Two small servo motors in a robot's forearm each drive a toothed belt, and each needs a mount that lets the belt be tightened by about 2 mm either way along the forearm. From the motor's axis, the mount lies in a flat pocket that reaches 29 mm fore and aft, 22 mm up and 42 mm down. The pocket has two M4 threads 33 mm below the axis and 30 mm apart. The motor passes through an opening in the pocket's floor, which runs from about 23 mm below the axis up past the pocket's top, and at least 24 mm fore and aft; the mount rests on the floor below it. The motor has a 40 mm square flange, a 30 mm pilot 3 mm high, and two M4 screws that come from its rear, on a 46 mm circle along one diagonal. The belt pulls with about 100 N, 22 mm outside the pocket's floor. That makes 600 a year.

The motor's screws come from behind, so the mount itself must hold their threads. In 4.76 mm steel an M4 thread gets more than its own diameter, and the 3 mm pilot stays within the thickness. A zinc coat keeps rust off.

The plate is 48 mm long and reaches from 21 mm above the axis to 40 mm below. That leaves 5 mm of pocket at each end for sliding.

Two slots, 9 mm long and 4.8 mm high, take the fixing screws. An M4 screw has 2.5 mm of travel each way in them, a little more than asked. The slots lie along the forearm, so sliding the plate tightens the belt.

The pilot hole is 30.3 mm: it centres the motor closely enough, since the belt's tension is set afterwards anyway. Laser cutting gives outline, slots and pilot hole in one pass; only the threads are left to drill and tap.

The part in OpenSCAD (millimetres):

```openscad
// Motor plate. Its slots set the belt's tension.

$fn = 96;

T5 = 4.76;

// motor
pilot = 30;
bolt_circle = 46;
bolt_count = 2;
bolt_start = 45;
thread = 4;

motor_plate_screws = [[-15, -33], [15, -33]];  // from the motor's axis

// A rectangle from corner a to corner b, with rounded corners.
module oblong(a, b, r) {
    translate([a.x + r, a.y + r])
        offset(r = r)
            square([b.x - a.x - 2 * r, b.y - a.y - 2 * r]);
}

linear_extrude(T5)
    difference() {
        oblong([-24, -40], [24, 21], 4);

        circle(d = pilot + 0.3);

        // slots
        for (p = motor_plate_screws)
            translate(p)
                oblong([-4.5, -2.4], [4.5, 2.4], 2.3);

        // motor screws
        for (k = [0 : bolt_count - 1])
            rotate(bolt_start + 360 * k / bolt_count)
                translate([bolt_circle / 2, 0])
                    circle(d = thread);
    }
```
